Spray nozzles hang under a drone's motors on stiff tubes. When a tube catches on crop or ground it must swing aside and come back, and not break itself or the motor pod. We need the link between pod and tube. Datum is the centre of the pod's underside, where its fins end in one plane, heights downward. The pod offers two M3 tapped holes, 16.5 mm to either side. The tube is carbon, 18 mm outside, with its top 25 mm down and a 3.4 mm cross hole 14 mm below that top. The cross hole runs square to the line between the pod's two holes, which sets how the nozzles are turned. Nozzles, tube and fittings weigh about 0.15 kg, or 4.5 N in a 3 g landing. Crop chemicals, sun, -20 to 50 °C. Four hang on each craft: 12,000 a year.

The part has to bend far and recover, also at -20 °C. Silicone stays soft there, so the whole link is one compression-moulded piece without a joint.

The 21 mm between the top flange and the tube is the flexing length. It is hollow, 14 to 15 mm inside, so it gives way to a sideways push while 4.5 N barely stretches it.

Below that a socket grips the tube for 30 mm. Its 17.5 mm bore is 0.5 mm tight. A bolt through the tube's cross hole stops it from sliding out, and flat pads, 25 mm apart, seat its head and nut.

At the top a 4 mm flange reaches out to the two screws, with a 28 mm disc in the middle to spread the load. The screws need washers, since their heads would sink into the rubber. A core forms the bore and two side pins the bolt hole.

The model, in CadQuery:

```python
"""Stem root. A soft socket that lets the drop give way; its origin is on the pod's underside."""

import math
import cadquery as cq

DRAFT = 1.0
RIB_DRAFT = 0.6
M3_CLEAR = 3.4
FIN_PITCH = 5.5
DROP_SCREW = 3 * FIN_PITCH
STEM_TOP = -25
STEM_BOLT = 14
BOOT_LENGTH, BOOT_FLANGE, BOOT_BORE, STEM_PAD = 55, 4, 17.5, 12.5


def slope(angle):
    return math.tan(math.radians(angle))


def turned(points):
    """Revolves an outline of (radius, height) about the Z axis."""
    return cq.Workplane("XZ").polyline(points).close().revolve(360, (0, 0, 0), (0, 1, 0))


flange = cq.Workplane("XY").slot2D(2 * DROP_SCREW + 11, 11).extrude(-BOOT_FLANGE, taper=DRAFT)
boot = turned([
    (0, 0),
    (14, 0),
    (14 - BOOT_FLANGE * slope(DRAFT), -BOOT_FLANGE),
    (12.6, -BOOT_FLANGE),
    (11.8, -BOOT_LENGTH),
    (0, -BOOT_LENGTH),
])
pads = (
    cq.Workplane("XY", origin=(0, 0, -BOOT_FLANGE))
    .rect(8, 2 * (STEM_PAD + (STEM_BOLT - STEM_TOP - BOOT_FLANGE) * slope(RIB_DRAFT)))
    .extrude(STEM_TOP - STEM_BOLT + BOOT_FLANGE - 5, taper=RIB_DRAFT)
)
socket = turned([
    (0, 0),
    (7.5, 0),
    (7, STEM_TOP),
    (BOOT_BORE / 2, STEM_TOP),
    (BOOT_BORE / 2, -BOOT_LENGTH),
    (0, -BOOT_LENGTH),
])
screws = (
    cq.Workplane("XY")
    .pushPoints([(s * DROP_SCREW, 0) for s in (1, -1)])
    .circle(M3_CLEAR / 2)
    .extrude(6, both=True)
)
bolt = (
    cq.Workplane("XZ", origin=(0, 0, STEM_TOP - STEM_BOLT))
    .circle(M3_CLEAR / 2)
    .extrude(30, both=True)
)

result = boot.union(flange).union(pads).cut(socket).cut(screws).cut(bolt)
```
